- Job: hold 300 mL of buffer for a gel run, seat a removable core and carry a lid. Users watch the gels through it.
- Datum: centre of the inside floor; x lengthwise.
- Core on the floor: soles reach x ±72.5, toes y ±29.7 near x ±57. Higher up, latches reach x ±75.
- The core has sprung jaws 12 high with a 2.8 gap, at x ±68, y −12.5. They need something to grip, to resist a 7 N upward pull.
- Only the core's red end (−x) has a sole notch: 7.6 wide, centred on y 3, from x −61.7 outward. A reversed core must not seat.
- Lid: rests 100 above the floor; roof 4.5 higher at the ends. Openings: 17 wide at x −85; 13.5 wide (y −5 to 8.5) at x +85. Thumbs need a firm stop there for lifting it.
- Four rubber feet, 10 across and 1.5 high, are glued underneath at x ±53, y ±24.
- Water, detergent, 4 to 50 °C.
- 5,000 a year.

The tank has to be clear, watertight and full of locating features, so it is one injection moulding in clear PC. Walls are 3 mm. They lean outward by about 6° at the ends, which frees the moulding and steers the core to its place.

Two pegs, 3.5 mm across at the foot and 8 mm high, stand at x ±68, y −12.5. Each spreads its 2.8 mm jaw gap by up to 0.7 mm; pointed noses lead them in. Both are off-centre, so a reversed core's jaws miss them. A stepped rib, 3 mm wide and 14 mm high, fits the red end's notch and holds a reversed core up.

Two tabs rise 20 mm above the rim, well past the lid's roof, for the thumbs. The red one is 16 mm wide and cannot enter the 13.5 mm opening. The black one is 9 mm wide, with a lower shoulder that brings it to 12.5 mm, so it still locates the lid with 0.5 mm a side.

CAD program (CadQuery, mm):

```python
"""Tank. z = 0 is the bench, under the glued-on feet; the inside floor, the brief's datum, lies at z = 5."""

import math

import cadquery as cq

HEIGHT = 125
WALL = 3
FOOT_H = 1.5
RIM = 105
FLOOR = FOOT_H + WALL + 0.5
BASE_PLAN = (76.5, (66, 31.5), (51, 34.5), (47, 33.5))
RIM_PLAN = (87, (76.5, 40), (53, 46), (47.5, 41.5))
TAB_X, TAB_T, TAB_W = 85.3, 2.6, {-1: 16, 1: 9}  # the red end's tab is too wide for the black end's window
TAB_STEP_W, TAB_STEP_H = 3.5, 16  # a lower shoulder behind the black end's tab
KEY_X, KEY_Y, KEY_T, KEY_H, KEY_STEP = -64, 3, 3, 14, 5
PEG_X, PEG_Y, PEG_D, PEG_H, PEG_NOSE = 68, -12.5, 3.5, 8, 2.5


def plan(sizes, inset, radius):
    """The waisted outline of tank and lid, with bowed ends and four ears."""
    tip, (x, y), ear, waist = sizes
    side = [ear, waist, (-waist[0], waist[1]), (-ear[0], ear[1]), (-x, y)]
    outline = cq.Workplane("XY").moveTo(x, -y)
    for s in (1, -1):
        outline = outline.threePointArc((s * tip, 0), (s * x, s * y))
        for u, v in side:
            outline = outline.lineTo(s * u, s * v)
    wire = outline.close().val()
    if inset:
        corners = [v.toTuple()[:2] for v in wire.offset2D(-inset, "intersection")[0].Vertices()]
        inner = [min(corners, key=lambda c: math.dist(c, p)) for p in sizes[1:]]
        return plan((tip - inset, *inner), 0, radius)
    face = cq.Face.makeFromWires(wire)
    return face.fillet2D(radius, face.Vertices()).outerWire()


def tub(inset):
    """The tank's tapered body, or the room so far inside it."""
    sections = [
        plan(sizes, inset, 5 - inset * 0.7).moved(cq.Location((0, 0, z)))
        for sizes, z in ((BASE_PLAN, FOOT_H + (FLOOR - FOOT_H) * inset / WALL), (RIM_PLAN, RIM))
    ]
    body = cq.Workplane(obj=cq.Solid.makeLoft(sections))
    return body.faces("<Z").edges().fillet(3.5 - inset * 0.7)


tank = tub(0).cut(tub(WALL))

for side, width in TAB_W.items():  # push-off tabs
    tank = tank.union(
        cq.Workplane("XY", origin=(side * TAB_X, 0, RIM))
        .rect(TAB_T, width)
        .extrude(HEIGHT - RIM, taper=1)
    )
tank = tank.edges("|X and >Z").fillet(2.5)

tank = tank.union(
    cq.Workplane("XY", origin=(TAB_X, TAB_W[1] / 2, RIM))
    .rect(TAB_T - 0.4, 2 * TAB_STEP_W)
    .extrude(TAB_STEP_H, taper=1)
)
tank = (
    tank.edges("|X")
    .edges(cq.selectors.NearestToPointSelector((TAB_X, TAB_W[1] / 2 + TAB_STEP_W, RIM + TAB_STEP_H)))
    .fillet(2)
)

# stepped rib against a reversed core
back = -BASE_PLAN[0] + 1
key = (
    cq.Sketch()
    .polygon([
        (back, -1),
        (KEY_X, -1),
        (KEY_X, KEY_H / 2 - 1),
        (KEY_X - KEY_STEP, KEY_H / 2 + 1),
        (KEY_X - KEY_STEP - 0.3, KEY_H),
        (back, KEY_H),
        (back, -1),
    ])
    .vertices(cq.selectors.BoxSelector((back + 1, 0, -1), (KEY_X + 1, KEY_H + 1, 1)))
    .fillet(1.5)
    .reset()
)
rib = (
    cq.Workplane("XZ", origin=(0, KEY_Y, FLOOR))
    .placeSketch(key)
    .extrude(KEY_T, both=True)
    .intersect(
        cq.Workplane("XY", origin=(0, 0, FLOOR - 1))
        .moveTo((back - 1 + KEY_X) / 2, KEY_Y)
        .rect(KEY_X - back + 1, KEY_T)
        .extrude(KEY_H + 2, taper=1)
    )
)
tank = tank.union(rib)

# pointed pegs for the core's jaws
shank = PEG_H - PEG_NOSE
peg = (
    cq.Workplane("XZ")
    .moveTo(0, 0)
    .lineTo(PEG_D / 2, 0)
    .lineTo(PEG_D / 2 - 0.05, shank)
    .lineTo(0.5, PEG_H)
    .lineTo(0, PEG_H)
    .close()
    .revolve(360, (0, 0, 0), (0, 1, 0))
)
for x in (-PEG_X, PEG_X):
    tank = tank.union(peg.translate((x, PEG_Y, FLOOR)))

result = tank
```
